Standard servos hang by their lugs in 3 mm plywood sheets, and that is too thin to hold the screws against vibration. We want a small backing piece to go under the sheet at each end of a servo.

Each end has two 2.2 mm thread-forming screws, 13 mm long, 10 mm apart across the servo. They pass through a 2.5 mm lug first. The servo's body, 20 mm wide, comes down through the sheet with its end face 4 mm from the line of the screws. The servo gives 2 N m at most. Its 20 mm arm turns that into 100 N in a pushrod that runs across the servo, 6 mm beyond one screw line. With 48 mm between the screw lines, the end there takes about 113 N sideways, or 131 N with the throttle's arm at the end of its travel. There are two such servos in an aircraft, so 80 pieces a year.

The gap to the servo's body sets the width. With 4 mm from the screw line to the body, a strip 7 mm wide centred on the screws leaves 0.5 mm free.

I laser-cut it from 6 mm plywood, which glues to the sheet as wood to wood. After the lug, 10.5 mm of screw remains, and sheet and strip together are 9 mm thick. The screw therefore holds over their whole depth, three times what the sheet alone offers, and only its tip comes out below.

Two 1.7 mm pilot holes, 10 mm apart, let the threads form without splitting so narrow a strip. It is 30 mm long, which leaves 10 mm of wood beyond each screw and spreads the pull over more of the sheet. The piece is symmetrical, so it cannot be glued on the wrong way round. Varnish keeps out fuel and damp.

The model, in FreeCAD:

```python
"""Servo rail. Bonded under a servo's lugs for its screws."""

import FreeCAD as App
import Part
from FreeCAD import Vector

THICK_PLY = 6
PILOT = 1.7  # for 2.2 thread-forming screws

rail = Part.makeBox(7, 30, THICK_PLY, Vector(-7 / 2, -30 / 2, 0))
holes = [Part.makeCylinder(PILOT / 2, THICK_PLY, Vector(0, y, 0)) for y in (-5, 5)]
rail = rail.cut(holes)

result = rail
Part.show(result)
```
